A toy camera drone needs a lower shell that closes its body, guides the battery and holds the rear arms' hinges from below.

Datum: the deck's underside, on the centre line 52 ahead of its tail end, z up, nose toward -y, mm.
- Battery: 27.8 wide, z -10.9 to -0.35, y -15 to 52, sliding out at the tail. Its plug stands at the front end, x -4.5, and takes the push of insertion. The plug's neck is 7.2 wide, from z -6.35 up, between flanges at y -17.4 and -16.
- Rear hinges: 5.0 journals at z 0 from (±25.1, 26.1) to (±19.2, 29.0), then 7.2 collars to (±16.7, 30.4). The deck holds the upper half.
- Six 1.7 x 6 screws enter from below at x ±18.4, y -46, 9, 44, and pass the 1 mm deck into the top shell.
- The deck has two 1.9 locating holes at (±19, 14.5).
- Folded arms lie alongside: below z -4, stay inside x ±18.5 at y 20 and ±23.5 at y -16.
- Video module: 24 x 22, centred at y -39, giving off 0.9 W.
- The camera looks down ahead of y -55.

Needed: 50,000 a year.

I make this as an open ABS tub with 1 mm walls, moulded with its mouth on the parting face. The sides are 43 mm apart at the widest and draw in to 35.6 mm toward the tail, which clears the folded arms.

Rails leave 0.2 mm beside the battery on each side, and two low runners carry it. A 1.25 mm bulkhead across the front of the bay has a notch for the plug, so insertion pushes on the shell and not on the wires. A 21 x 55 mm window under the battery lets heat out. Five slots do the same for the video module.

The half bearings under the journals are open at the top, so they need no side slides. The screws sit in deep wells and clamp 1.2 mm ears close under the deck; a 6 mm screw then still has 3.8 mm for the top shell. Two 1.8 mm pegs locate the deck.

The part in build123d (millimetres):

```python
"""Belly shell. The deck's underside is at z = 30.5 here; x and y are the brief's."""

import math
from collections import namedtuple
from functools import cache
from build123d import *

WALL = 1.0
DRAFT, SHUT_OFF = 0.6, 3  # ribs, bosses and inner walls; notches where the mould's halves meet
Screw = namedtuple("Screw", "d head high pilot clear")
LARGE = Screw(1.7, 3.2, 1.41, 1.35, 2.0)
TAIL = 52
FLANK = 23.5
BELLY_Z = 17.8
DECK_Z = 30.5
FLOOR_Z = DECK_Z + WALL
CHIN = -55
HULL = ((17, CHIN, 3), (21.5, -16, 20), (17.8, 5, 20), (17.8, TAIL, 2.5))  # waisted for the folded rear arms
HULL_LEAN, HULL_BEVEL = 3, 1.2
CHIN_SLOT_X, CHIN_SLOT_W, CHIN_SLOT_Z = 6.2, 5.6, 21.2
VENTS, VENT_PITCH, VENT_SIZE, VENT_Y = 5, 4, (2, 22), -38
BAY_WINDOW = (-10.5, 10.5, -11, 44)  # cools the pack
SHELL_SCREWS = [(s * 18.4, y) for s in (1, -1) for y in (-46, 9, 44)]
EAR_T = 1.2
WELL = 4.0
PEGS, PEG = [(s * 19, 14.5) for s in (1, -1)], 1.8
Arm = namedtuple("Arm", "front side x y heading length lug root_screw bulge slot cradle")
REAR_RIGHT = Arm(False, 1, 100, 69, 32, 84.3, -54, -73, 25, -22.1, -29)
PIVOT_BORE = 5.15
FLIP_ANGLE = -59  # of the rear hinge's axis from its arm
BEARING, BEARING_R = (-10.4, -3.85), 3.7
COLLAR = (-13.3, -10.5)
COLLAR_R = 3.6
LEAF_L = 15
WIFI_SIZE, WIFI_Y, WIFI_Z = (24, 22, 0.8), -39, 21
PACK_W = 27.8
PACK_FRONT = -15
PACK_Z = (19.6, 30.15)
PACK_PLAY = 0.2
LID_Z = PACK_Z[1] - WALL
SOCKET_X = -4.5
SOCKET_SIZE = (9, 5.5, 5)
PLUG_FLANGE = 1
PLUG_NECK = 7.2
BULKHEAD = 1.25
ON_FLOOR = (Align.CENTER, Align.CENTER, Align.MIN)


def tan(degrees):
    return math.tan(math.radians(degrees))


def rounded(corners):
    """A polygon through (x, y, corner radius)."""
    with BuildSketch() as sketch:
        Polygon(*[c[:2] for c in corners], align=None)
        for x, y, radius in corners:
            if radius:
                fillet(sketch.vertices().sort_by_distance((x, y, 0))[0], radius)
    return sketch.sketch


def plan(half, inset=0.0):
    """A symmetric outline from its right half."""
    with BuildSketch() as sketch:
        add(rounded([*half, *((-x, y, r) for x, y, r in half[::-1])]))
        if inset:
            offset(amount=-inset)
    return sketch.sketch


def rectangle(x0, x1, y0, y1, radius=0.0):
    (x0, x1), (y0, y1) = sorted((x0, x1)), sorted((y0, y1))
    return rounded([(x0, y0, radius), (x1, y0, radius), (x1, y1, radius), (x0, y1, radius)])


def oblong(length, width, at=(0, 0), angle=0):
    with BuildSketch() as sketch:
        with Locations(at):
            SlotOverall(length, width, rotation=angle)
    return sketch.sketch


def prism(sketch, z0, z1, draft=0.0, mode=Mode.ADD, at=Location()):
    """The sketch at z0, drawn in by the draft on its way to z1."""
    for face in (at * Pos(0, 0, z0) * sketch).faces():
        way = (at * Pos(0, 0, z1)).position - (at * Pos(0, 0, z0)).position
        extrude(face if face.normal_at().dot(way) > 0 else -face, abs(z1 - z0), taper=draft, mode=mode)


def post(points, d, z0, z1, draft=DRAFT, mode=Mode.ADD):
    """Round bosses or cored holes, d across at z0 and narrower at z1."""
    tip, high = d / 2 - abs(z1 - z0) * tan(draft), abs(z1 - z0)
    with Locations(*[(x, y, min(z0, z1)) for x, y in points]):
        if draft:
            Cone(*((d / 2, tip) if z1 > z0 else (tip, d / 2)), high, align=ON_FLOOR, mode=mode)
        else:
            Cylinder(d / 2, high, align=ON_FLOOR, mode=mode)


def bore(points, d, z0, z1):
    post(points, d, z0, z1, 0, Mode.SUBTRACT)


def barrel(radius, span, at, mode=Mode.ADD, half=0):
    """A cylinder along the x axis of a frame; half keeps what lies above (1) or below (-1) that axis."""
    with BuildSketch(Plane.YZ.offset(span[0]), mode=Mode.PRIVATE) as section:
        Circle(radius)
        if half:
            split(bisect_by=Plane.XZ, keep=Keep.BOTTOM if half > 0 else Keep.TOP)
    extrude(at * section.sketch, span[1] - span[0], dir=Plane(at).x_dir, mode=mode)


def both_sides(part):
    return [part, part.mirror(Plane.YZ)]


def arm_frame(arm):
    return Pos(arm.side * arm.x, arm.y) * Rot(0, 0, 90 + arm.side * (arm.heading - 90))


FLIP = Pos(-REAR_RIGHT.length, 0) * Rot(0, 0, FLIP_ANGLE)  # the rear hinge on its arm: x is its axis
FLIP_AT = arm_frame(REAR_RIGHT) * FLIP
ON_AXIS = Pos(0, 0, DECK_Z)
LEAF_POCKET = (COLLAR[0] - 0.3, BEARING[0], -LEAF_L / 2 - 0.1, LEAF_L / 2 + 0.1)  # in the rear hinge's frame


def flip_bearing_room():
    with BuildPart() as part:
        barrel(PIVOT_BORE / 2, (BEARING[0], BEARING[1] + 20), FLIP_AT * ON_AXIS)
        barrel(COLLAR_R + 0.2, LEAF_POCKET[:2], FLIP_AT * ON_AXIS)
    return part.part


@cache
def belly_skin(inset=0.0):
    with BuildPart() as part:
        prism(plan(HULL, inset), DECK_Z, BELLY_Z + inset, HULL_LEAN)
        chamfer(part.edges().group_by(Axis.Z)[0], HULL_BEVEL - 0.6 * inset)
    return part.part


BAY_END = PACK_FRONT - PLUG_FLANGE - 0.1
CONTACT_Z = LID_Z - SOCKET_SIZE[2] / 2
RAIL_X, RUNNER_Z = PACK_W / 2 + PACK_PLAY, PACK_Z[0] - 0.05


def belly_notches():
    with BuildPart() as part:
        prism(rectangle(-RAIL_X, RAIL_X, TAIL - 2.5, TAIL + 1), RUNNER_Z, DECK_Z + 1, -SHUT_OFF)  # mouth of the battery bay
        prism(rectangle(SOCKET_X - PLUG_NECK / 2 - 0.08, SOCKET_X + PLUG_NECK / 2 + 0.08, BAY_END - 2, BAY_END + 1), CONTACT_Z - SOCKET_SIZE[2] / 2, DECK_Z + 1, -DRAFT)
        for x in (CHIN_SLOT_X, -CHIN_SLOT_X):
            prism(rectangle(x - CHIN_SLOT_W / 2, x + CHIN_SLOT_W / 2, CHIN - 1, CHIN + 2.5), CHIN_SLOT_Z, DECK_Z + 1, -SHUT_OFF)
    return part.part


floor = BELLY_Z + WALL
with BuildPart() as bearing:  # the lower half of the right rear hinge
    barrel(BEARING_R, BEARING, FLIP_AT * ON_AXIS, half=-1)
    barrel(COLLAR_R + 0.2 + WALL, (LEAF_POCKET[0] - WALL, LEAF_POCKET[1] + WALL), FLIP_AT * ON_AXIS, half=-1)
    add(belly_skin(WALL / 2), mode=Mode.SUBTRACT)
with BuildPart() as inside:
    post(SHELL_SCREWS, WELL + 2 * WALL + 0.3, BELLY_Z, DECK_Z)
    for s in (1, -1):
        for y0, y1 in ((BAY_END + 2, 3), (15, 38)):
            prism(rectangle(s * RAIL_X, s * (RAIL_X + WALL), y0, y1), BELLY_Z, RUNNER_Z + 2.5, DRAFT)
        prism(rectangle(s * 11.6, s * 12.6, BAY_END - 0.5, TAIL), BELLY_Z, RUNNER_Z)
        prism(rectangle(s * 10.3, s * 11.5, WIFI_Y - WIFI_SIZE[1] / 2, WIFI_Y + WIFI_SIZE[1] / 2), BELLY_Z, WIFI_Z)
    prism(rectangle(-FLANK, FLANK, BAY_END - BULKHEAD, BAY_END), BELLY_Z, DECK_Z, DRAFT)
    add(belly_skin(WALL / 2), mode=Mode.INTERSECT)
with BuildPart() as part:
    add(belly_skin())
    add(belly_skin(WALL), mode=Mode.SUBTRACT)
    add(inside.part)
    add(both_sides(bearing.part))
    add(both_sides(flip_bearing_room()), mode=Mode.SUBTRACT)
    post(SHELL_SCREWS, WELL + 0.2, BELLY_Z, DECK_Z - EAR_T, mode=Mode.SUBTRACT)
    post(SHELL_SCREWS, WELL + 1.6, DECK_Z, DECK_Z - EAR_T, 0)
    for x, y in PEGS:
        prism(oblong(8, 4.4, (x, y - 2), 90), DECK_Z, DECK_Z - EAR_T)
    post(PEGS, PEG, DECK_Z, FLOOR_Z + 0.3, 0)
    chamfer(part.edges().group_by(Axis.Z)[-1], 0.3)
    bore(SHELL_SCREWS, LARGE.clear, DECK_Z - EAR_T, DECK_Z)
    add(belly_notches(), mode=Mode.SUBTRACT)
    prism(rectangle(*BAY_WINDOW, 3), BELLY_Z, floor, mode=Mode.SUBTRACT)
    for k in range(VENTS):
        prism(oblong(*VENT_SIZE[::-1], ((k - VENTS // 2) * VENT_PITCH, VENT_Y), 90), BELLY_Z, floor, mode=Mode.SUBTRACT)

result = part.part
```
